Finger and thumb plug and unplug an SC connector by this outer sleeve, with up to 50 N, in dry or damp rooms. The adapter sets its section at 8.79 to 8.99 by 7.19 to 7.39 mm, a key 1.6 to 1.8 wide and 0.8 to 1.0 high, catch channels 5.5 high with 4.1 between release ramps, and a catch lift of at least 0.8. From the catch plane backward, the frame inside has a nose 5.5 wide and up to 5.7 high with 1.0 chamfers on the key side, then at 4.7 a shoulder to jaws 6.85 wide, growing 0.6° a side, which must be kept shut; lands 6.7 across and 3.9 high from -0.9 to 0; and lugs 7.65 across and 2.6 high ending at 5.4. A 7.10 by 5.96 flange ends at 17.4, where a round 6.0 boot begins. Make 400,000 a year.

To hold the jaws shut, the sleeve has to be a closed box, moulded in flame-retardant PA6 that can stretch once over the lugs. They catch by 0.29 a side; a sloped mouth starts the stretch, and the notch corners are the spot to watch for whitening. The section is 8.86 by 7.30, so that it stays in limits when damp.

Side windows show the lands and lugs. The notches' rear edges push the lugs when plugging in. On release the sleeve slides back 2.4; 30° ramps, 1.08 high, lift the catches, then the 2.0 long nose bridges meet the lands and a step in the bore meets the shoulder. The bridges are bevelled to 6.0 across at the front, to spread the catches going in; that leaves only 0.15 of wall at the edge, so its filling must be checked.

The bore tapers 0.6° a side, so one core pin draws to the rear. Its chamfered top corners fit the frame one way only. Finger hollows, 0.3 deep with five ribs, give hold and leave about 0.5 of wall.

The model, in FreeCAD:

```python
"""Grip.

z runs back from its front end, which lies 5.3 ahead of the catch plane; the key is on +y.
REFERENCE_AT (the catch plane), GRIP_AT and guide_size's "at" are measured back from the ferrule's tip, 2.1 ahead of that end.
"""

import FreeCAD as App
import Part
from FreeCAD import Vector
from math import radians, sqrt, tan

DRAFT = 0.6
SLOPE = tan(radians(DRAFT))
PLAY = 0.2
EDGE = 0.2
REFERENCE_AT = 7.4
FRAME_H = 5.5
FRAME_W = 6.8
FRAME_CHAMFER = 0.3
NOSE_W = 5.5
RIDGE_L = 0.9
LUG_W = 7.65
LUG_H = 2.6
KEY_CHAMFER = 1.0  # on the key's side of the nose, so that the grip goes on one way only
GRIP_AT, GRIP_L, GRIP_W, GRIP_H, GRIP_CHAMFER, GRIP_TRAVEL = 2.1, 27.0, 8.86, 7.3, 0.7, 2.4  # as moulded; it swells in room air
KEY_W, KEY_H, KEY_FROM, KEY_TO = 1.7, 0.9, 5.1, 10.3
CHANNEL_H, CHANNEL_FLOOR, WINDOW_H, WINDOW_TO, NOTCH_TO, WINDOW_R = 5.5, 3.35, 4.1, 8.1, 10.7, 0.4
WIDE_FROM = 7.6  # where its bore widens for the frame's jaws
CAM_ANGLE, BRIDGE_BEVEL, NOSE_LEAD = 30, 0.35, 1.2  # the cams rise flush with the sides
LUG_LEAD = 2.4  # in the mouth
BRIDGE_L = REFERENCE_AT - RIDGE_L - GRIP_TRAVEL - GRIP_AT
HOLLOW_FROM, HOLLOW_TO, HOLLOW_DEPTH, HOLLOW_RAMP = 14.5, 23.5, 0.3, 1.4
RIBS, RIB_PITCH, RIB_W, RIB_H = 5, 1.2, 0.7, 0.15
TOLERANCE = 1e-6


def flat_face(points):
    """The face inside a closed outline."""
    return Part.Face(Part.makePolygon(points + points[:1]))


def both_sides(reach, *corners):
    """A block of that (x, z) outline and its mirror image, reaching that far each way along y."""
    block = flat_face([Vector(x, -reach, z) for x, z in corners]).extrude(Vector(0, 2 * reach, 0))
    return block.fuse(block.mirror(Vector(0, 0, 0), Vector(1, 0, 0)))


def rounded_pair(height, radius, *corners):
    """Two mirrored blocks of that (x, z) outline, their rear corners rounded as seen from the side."""
    pair = both_sides(height / 2, *corners)
    rear = max(z for x, z in corners)
    edges = [
        e for e in pair.Edges
        if all(abs(v.Z - rear) < TOLERANCE for v in e.Vertexes)
        and abs(e.Vertexes[0].Y - e.Vertexes[-1].Y) < TOLERANCE
    ]
    return pair.makeFillet(radius, edges)


def drafted_block(width, height, length, corner):
    """A chamfered bar whose top and bottom fall away from the parting at x = 0."""
    x, y = width / 2, height / 2 - SLOPE * width / 2
    outline = [(x, -y), (x, y), (0, height / 2), (-x, y), (-x, -y), (0, -height / 2)]
    bar = flat_face([Vector(*p, 0) for p in outline]).extrude(Vector(0, 0, length))
    edges = [
        e for e in bar.Edges
        if all(abs(abs(v.X) - x) < TOLERANCE for v in e.Vertexes)
        and abs(e.Vertexes[0].Z - e.Vertexes[-1].Z) > TOLERANCE
    ]
    return bar.makeChamfer(corner, edges)


def guide_size(at):
    """The width and height that slide in the grip's tapered bore at that place."""
    return FRAME_W + 2 * SLOPE * (at - GRIP_AT - WIDE_FROM), FRAME_H + 2 * SLOPE * (at - GRIP_AT)


def bore_section(z, width, height, corner, top_corner, growth=0):
    """The corners of a chamfered rectangle at z, every side moved outwards by the growth."""
    x, y = width / 2 + growth, height / 2 + growth
    low, top = (c + (2 - sqrt(2)) * growth for c in (corner, top_corner))
    return [
        Vector(x - low, -y, z), Vector(x, -y + low, z), Vector(x, y - top, z), Vector(x - top, y, z),
        Vector(-x + top, y, z), Vector(-x, y - top, z), Vector(-x, -y + low, z), Vector(-x + low, -y, z),
    ]


def tapered_block(front, back):
    """A flat-sided solid between two outlines with the same number of corners."""
    sides = [[front[i - 1], front[i], back[i], back[i - 1]] for i in range(len(front))]
    return Part.Solid(Part.Shell([flat_face(points) for points in [front, back] + sides]))


def grip_bore():
    """The frame's guide: narrow and keyed under the cams, wide behind them, with a lead-in at the mouth."""
    side = (guide_size(GRIP_AT + GRIP_L)[0] + PLAY) / 2 - EDGE
    bore = both_sides(LUG_H / 2 + PLAY, (side, GRIP_L - LUG_LEAD), (LUG_W / 2 + PLAY / 2, GRIP_L), (side, GRIP_L))
    for width, start, end, top_corner in (
        (FRAME_W, WIDE_FROM, GRIP_L, FRAME_CHAMFER),
        (NOSE_W, 0, WIDE_FROM, KEY_CHAMFER),
    ):
        size = width + PLAY, guide_size(GRIP_AT + start)[1] + PLAY, FRAME_CHAMFER, top_corner
        bore = bore.fuse(
            tapered_block(bore_section(start, *size), bore_section(end, *size, growth=SLOPE * (end - start)))
        )
    return bore


side, floor, low = GRIP_W / 2, CHANNEL_FLOOR, GRIP_W / 2 - HOLLOW_DEPTH
ramp, bevel = (rise / tan(radians(CAM_ANGLE)) for rise in (side - floor, BRIDGE_BEVEL))
cam_end = REFERENCE_AT - GRIP_AT

grip = drafted_block(GRIP_W, GRIP_H, GRIP_L, GRIP_CHAMFER)
# lead-in at the nose, longer on the sides
grip = grip.makeChamfer(2 * EDGE, [e for e in grip.Edges if all(abs(v.Z) < TOLERANCE for v in e.Vertexes)])
grip = grip.cut(both_sides(GRIP_H, (side - GRIP_CHAMFER, 0), (side, 0), (side, NOSE_LEAD)))

key_top = GRIP_H / 2 + KEY_H
left = Vector(-KEY_W / 2, key_top, KEY_FROM + KEY_W / 2)
right = Vector(KEY_W / 2, key_top, KEY_FROM + KEY_W / 2)
key_outline = Part.Wire([
    Part.Arc(left, Vector(0, key_top, KEY_FROM), right).toShape(),
    Part.makeLine(right, Vector(KEY_W / 2, key_top, KEY_TO)),
    Part.makeLine(Vector(KEY_W / 2, key_top, KEY_TO), Vector(-KEY_W / 2, key_top, KEY_TO)),
    Part.makeLine(Vector(-KEY_W / 2, key_top, KEY_TO), left),
])
key = Part.Face(key_outline).extrude(Vector(0, -(KEY_H + EDGE), 0))
grip = grip.fuse(key)

# channels for the adapter's catches; the bridge's bevel and the cams lift the catches going in, and the cams again on release
grip = grip.cut(both_sides(CHANNEL_H / 2, (floor - BRIDGE_BEVEL, 0), (side, bevel + ramp), (side, 0)))
grip = grip.cut(
    rounded_pair(CHANNEL_H, WINDOW_R, (side, cam_end - ramp), (floor, cam_end), (floor, WINDOW_TO), (side, WINDOW_TO))
)
grip = grip.cut(both_sides(WINDOW_H / 2, (floor, 0), (floor, cam_end), (side, cam_end), (side, 0)))

# windows for the frame's ridges and lugs; the bridge ahead of them draws the frame out
for height, end in ((WINDOW_H, WINDOW_TO), (LUG_H + PLAY, NOTCH_TO)):
    grip = grip.cut(rounded_pair(height, WINDOW_R, (EDGE, BRIDGE_L), (side, BRIDGE_L), (side, end), (EDGE, end)))

# finger hollows and their ribs
grip = grip.cut(
    both_sides(
        GRIP_H,
        (side, HOLLOW_FROM), (low, HOLLOW_FROM + HOLLOW_RAMP), (low, HOLLOW_TO - HOLLOW_RAMP), (side, HOLLOW_TO),
    )
)
for n in range(RIBS):
    z = (HOLLOW_FROM + HOLLOW_TO) / 2 + (n - (RIBS - 1) / 2) * RIB_PITCH
    grip = grip.fuse(both_sides(CHANNEL_H / 2, (low, z - RIB_W / 2), (low + RIB_H, z), (low, z + RIB_W / 2)))

result = grip.cut(grip_bore()).removeSplitter()
Part.show(result)
```
